Holds the camera that looks ahead and down from a hotel delivery robot's head.
- It mounts on the front of an upright sheet, with two M3 screws that come from behind, 30 mm apart. Their midpoint is the datum.
- The camera is a bar 74 x 10 x 10 mm, weighs 20 g and points 35 degrees below level.
- Its upper face has two M3 threads, also 30 mm apart, 10.4 mm ahead of the datum and 15.7 mm below it. They lie 4 mm from the camera's back and 6 mm from its front.
- Nothing may reach past the camera's front, where a window sits close by.
- The camera has to keep its aim when the robot rattles over lift sills.
- Required: 3,000 a year.

Two flat faces at a fixed angle make this a sheet part with a single bend, so the press brake sets the camera's aim. The sheet is 1.5 mm DC01, laser-cut and zinc plated. For 20 g that is ample, and it won't visibly tremble at this length.

The upright leg lies on the mounting sheet. Its screws come from behind, so it carries pressed-in M3 nuts. The other leg slopes down at 35 degrees and lies on the camera's upper face, with two 3.4 mm holes for the camera's screws.

That leg ends 1 mm short of the camera's front, clear of the window and the view. Both legs are 44 mm wide, which leaves 7 mm of sheet from each screw's centre to the edge.

The part in CadQuery (millimetres):

```python
"""Camera bracket, drawn where it stands in the robot: y to the rear, z up from the floor. The brief's datum lies at (0, -200, 947), on the mounting sheet's front."""

import math
import cadquery as cq

SIDES = (1, -1)  # the robot's left, then its right
POD_WINDOW_AT = (-215, 922)
HEAD_DIP = 35
STRAP_T = 1.5
POD_SEAT_Y = -200
CAMERA_SCREW_X = 15
HEAD_CAMERA = (74, 10, 10)
EYE_SCREW_Z = 947


def sin(degrees):
    return math.sin(math.radians(degrees))


def cos(degrees):
    return math.cos(math.radians(degrees))


def tan(degrees):
    return math.tan(math.radians(degrees))


GAZE = (0, -cos(HEAD_DIP), -sin(HEAD_DIP))
POD_FACET = cq.Plane((0, *POD_WINDOW_AT), (1, 0, 0), GAZE)
POD_WALL = 2.5
CLINCH = {3: 4.2, 4: 5.4, 5: 6.4}  # the hole for a self-clinching nut or standoff, by its thread
EYE = cq.Plane(POD_FACET.toWorldCoords((0, 0, -POD_WALL - 0.6 - HEAD_CAMERA[2])), (1, 0, 0), GAZE)  # the head camera's back
EYE_TAPS = cq.Plane(EYE.toWorldCoords((0, HEAD_CAMERA[1] / 2, 4)), (1, 0, 0), EYE.yDir)

toe = EYE.toWorldCoords((0, HEAD_CAMERA[1] / 2, HEAD_CAMERA[2] - 1))
ridge = toe.z + (POD_SEAT_Y - toe.y) * tan(HEAD_DIP)
top = EYE_SCREW_Z + 6
outer_bend = (POD_SEAT_Y, ridge)
inner_bend = (POD_SEAT_Y - STRAP_T, ridge + STRAP_T * tan((90 - HEAD_DIP) / 2))

screw_points = [(s * CAMERA_SCREW_X, 0) for s in SIDES]
clinch_holes = (
    cq.Workplane("XZ", origin=(0, POD_SEAT_Y, EYE_SCREW_Z))
    .pushPoints(screw_points)
    .circle(CLINCH[3] / 2)
    .extrude(2)
)
eye_holes = cq.Workplane(EYE_TAPS).pushPoints(screw_points).circle(3.4 / 2).extrude(2)

# sheet bent to an inside radius of its thickness
part = (
    cq.Workplane("YZ", origin=(-22, 0, 0))
    .polyline([
        (toe.y, toe.z),
        outer_bend,
        (POD_SEAT_Y, top),
        (POD_SEAT_Y - STRAP_T, top),
        inner_bend,
        (toe.y - STRAP_T * sin(HEAD_DIP), toe.z + STRAP_T * cos(HEAD_DIP)),
    ])
    .close()
    .extrude(44)
    .edges(cq.selectors.NearestToPointSelector((0, *outer_bend)))
    .fillet(2 * STRAP_T)
    .edges(cq.selectors.NearestToPointSelector((0, *inner_bend)))
    .fillet(STRAP_T)
    .cut(clinch_holes)
    .cut(eye_holes)
)

result = part
```
